Rear cover of a 60 mm square motor, over its encoder; 6,000 a year. Datum: the bracket's end face on the shaft axis, z away from the motor, y up.

The bracket has a recess 53.4 mm across and 2 mm deep with a 1.5 mm gasket on its floor, to be squeezed by 0.3 mm, and M3 threads at x = ±26.6, y = ±13.6. Keys for other screws pass the corners on a 70 mm circle. The circuit board is 44 mm across and ends at z = 8.6; its plug reaches z = 15.9 at y = -10.5. Six 1 mm wires with 85 mm of slack must lie inside.

A 7 mm cable leaves upward at z = 19.5 through a grommet made for a 10 mm hole in a 2 mm wall. It must take a 100 N pull: a steel bar with holes 14 mm apart, held by 2.9 mm tapping screws, is to squeeze the jacket to 6 mm at y = 14.5. There is 48 mm of depth. Up to 80 C.

A cup with a flange, bosses and a lip is a moulding at this volume. PBT with 30% glass stays stiff at 80 C and takes tapping screws.

The cup is 52 mm across and 29 mm deep with 2 mm walls, so the wires have about 11 mm above the plug to coil in. Its flange is 3 mm thick and follows the motor's relieved corners, which keeps the keys' way free. A lip enters the recess by 0.8 mm and leaves the gasket 1.2 mm.

A round wall would seal badly under a grommet, so the top is flat there, with the 10 mm hole formed by a side core. Inside, two bosses carry the bar at z = 16.5, and a saddle between them stands at z = 22.5: the jacket is squeezed to 6 mm when the bar touches the bosses, however hard the screws are driven. Whether that holds 100 N has to be tested.

CAD program (FreeCAD, mm):

```python
"""Encoder cover."""

import FreeCAD as App
import Part
from FreeCAD import Vector
import math

CLEAR = {2.5: 2.9, 3: 3.4, 4: 4.5}
STOCK = 0.4  # on the faces of die castings that are machined
DRAFT_OUT = 1.5
DRAFT_PLASTIC = 1
BLEND_R = 0.6  # in the inside corners of castings and mouldings
SQUARE = 60
REAR_L = 15
COVER_L = 29
RELIEF_AT, RELIEF_TO, RELIEF_R, LOBE_R = 17.3, 26, 2, 1.5  # corner reliefs for the plate screws and their key
COVER_SCREW_AT = [(sx * 26.6, sy * 13.6) for sx in (-1, 1) for sy in (-1, 1)]
COVER_D, COVER_FLAT, COVER_WALL, COVER_FLANGE_T, COVER_EDGE_R = 52, 25, 2, 3, 3.5
COVER_LIP_D, COVER_LIP_L = 53.2, 0.8
GROMMET_AT = 19.5
GROMMET_HOLE_D = 10
GROMMET_Y = COVER_FLAT - GROMMET_AT * math.tan(math.radians(DRAFT_PLASTIC)) - COVER_WALL / 2
CLAMP_Y = 14.5
CLAMP_SPAN = 14
CLAMP_GAP = 6
CLAMP_BOSS_D, CLAMP_PILOT_D, SADDLE_T = 6, 2.3, 1.5
CLAMP_AT = GROMMET_AT - CLAMP_GAP / 2


def slope(depth, angle):
    return depth * math.tan(math.radians(angle))


def outline(corners, inset, z):
    """A wire at height z, inset from counterclockwise corners (x, y, radius)."""
    points = [Vector(x, y, z) for x, y, r in corners]
    arcs = []
    for i, (x, y, radius) in enumerate(corners):
        before = (points[i] - points[i - 1]).normalize()
        after = (points[(i + 1) % len(points)] - points[i]).normalize()
        n1 = Vector(-before.y, before.x, 0)
        n2 = Vector(-after.y, after.x, 0)
        turn = 1 if before.cross(after).z > 0 else -1
        centre = points[i] + (n1 + n2) * (turn * radius / (1 + n1.dot(n2)))
        reach = turn * (radius - turn * inset)
        middle = (n1 + n2).normalize()
        arcs.append([centre - n * reach for n in (n1, middle, n2)])
    edges = []
    for i, arc in enumerate(arcs):
        edges.append(Part.LineSegment(arcs[i - 1][2], arc[0]).toShape())
        edges.append(Part.Arc(*arc).toShape())
    return Part.Wire(edges)


def all_round(quarter):
    """Corners (x, y, radius), repeated at each quarter turn."""
    return [(x * c - y * s, x * s + y * c, r) for c, s in ((1, 0), (0, 1), (-1, 0), (0, -1)) for x, y, r in quarter]


def body_corners():
    """The 60 mm square with a relief at each corner."""
    half = SQUARE / 2
    quarter = [(half, RELIEF_AT, LOBE_R), (RELIEF_TO, RELIEF_AT, RELIEF_R), (RELIEF_AT, RELIEF_TO, RELIEF_R), (RELIEF_AT, half, LOBE_R)]
    return all_round(quarter)


CLAMP_SCREW_AT = [(side * CLAMP_SPAN / 2, CLAMP_Y) for side in (-1, 1)]


def cover_wire(inset, z):
    """Round, with a flat on top for the grommet."""
    corner_r = 8
    reach = COVER_D / 2 - corner_r
    cy = COVER_FLAT - corner_r
    cx = math.sqrt(reach**2 - cy**2)
    r = COVER_D / 2 - inset
    flat = COVER_FLAT - inset
    middle = Vector(cx, cy, 0) + Vector(cx / reach, cy / reach + 1, 0).normalize() * (corner_r - inset)
    end_x, end_y = cx * r / reach, cy * r / reach
    return Part.Wire([
        Part.LineSegment(Vector(-cx, flat, z), Vector(cx, flat, z)).toShape(),
        Part.Arc(Vector(cx, flat, z), Vector(middle.x, middle.y, z), Vector(end_x, end_y, z)).toShape(),
        Part.Arc(Vector(end_x, end_y, z), Vector(0, -r, z), Vector(-end_x, end_y, z)).toShape(),
        Part.Arc(Vector(-end_x, end_y, z), Vector(-middle.x, middle.y, z), Vector(-cx, flat, z)).toShape(),
    ])


def edges_at(shape, z):
    return [e for e in shape.Edges if abs(e.CenterOfMass.z - z) < 0.01]


def cover_cup(inset):
    """The cup's outside, or what lies so far inside it."""
    start = -COVER_LIP_L if inset else 0
    top = COVER_L - inset
    cup = Part.makeLoft([cover_wire(inset + slope(z, DRAFT_PLASTIC), z) for z in (start, top)], True, True)
    return cup.makeFillet(COVER_EDGE_R - inset, edges_at(cup, top))


inset = slope(REAR_L + STOCK, DRAFT_OUT)
flange = Part.makeLoft(
    [outline(body_corners(), inset + slope(z, DRAFT_PLASTIC), z) for z in (0, COVER_FLANGE_T)], True, True)
part = flange.fuse(cover_cup(0)).removeSplitter()
foot = [e for e in edges_at(part, COVER_FLANGE_T)
        if all(math.hypot(v.X, v.Y) < COVER_LIP_D / 2 for v in e.Vertexes)]
part = part.makeFillet(BLEND_R, foot)
part = part.fuse(Part.makeCylinder(COVER_LIP_D / 2, COVER_LIP_L, Vector(0, 0, -COVER_LIP_L))).removeSplitter()
part = part.cut(cover_cup(COVER_WALL))

# Two bosses for the cable clamp, and the saddle between them
floor = COVER_L - COVER_WALL
boss_l = floor - CLAMP_AT
bosses = [Part.makeCone(CLAMP_BOSS_D / 2, CLAMP_BOSS_D / 2 + slope(boss_l, DRAFT_PLASTIC), boss_l, Vector(x, y, CLAMP_AT))
          for x, y in CLAMP_SCREW_AT]
saddle_at = CLAMP_AT + CLAMP_GAP
wide = SADDLE_T / 2
narrow = wide - slope(floor - saddle_at, DRAFT_PLASTIC)
section = [(-wide, floor), (wide, floor), (narrow, saddle_at), (-narrow, saddle_at), (-wide, floor)]
saddle = Part.Face(Part.makePolygon([Vector(-CLAMP_SPAN / 2, CLAMP_Y + y, z) for y, z in section]))
saddle = saddle.extrude(Vector(CLAMP_SPAN, 0, 0))
part = part.fuse(bosses + [saddle]).removeSplitter()
foot = [e for e in edges_at(part, floor) if all(abs(v.Y - CLAMP_Y) < SADDLE_T for v in e.Vertexes)]
part = part.makeFillet(BLEND_R, foot)

pilot_slope = slope(boss_l, 0.5)
holes = [Part.makeCone((CLAMP_PILOT_D + pilot_slope) / 2, (CLAMP_PILOT_D - pilot_slope) / 2, boss_l, Vector(x, y, CLAMP_AT))
         for x, y in CLAMP_SCREW_AT]
holes += [Part.makeCylinder(CLEAR[3] / 2, COVER_FLANGE_T + 2, Vector(x, y, -1)) for x, y in COVER_SCREW_AT]
holes.append(Part.makeCylinder(
    GROMMET_HOLE_D / 2, 2 * COVER_WALL, Vector(0, GROMMET_Y - COVER_WALL, GROMMET_AT), Vector(0, 1, 0)))

result = part.cut(holes).removeSplitter()
Part.show(result)
```
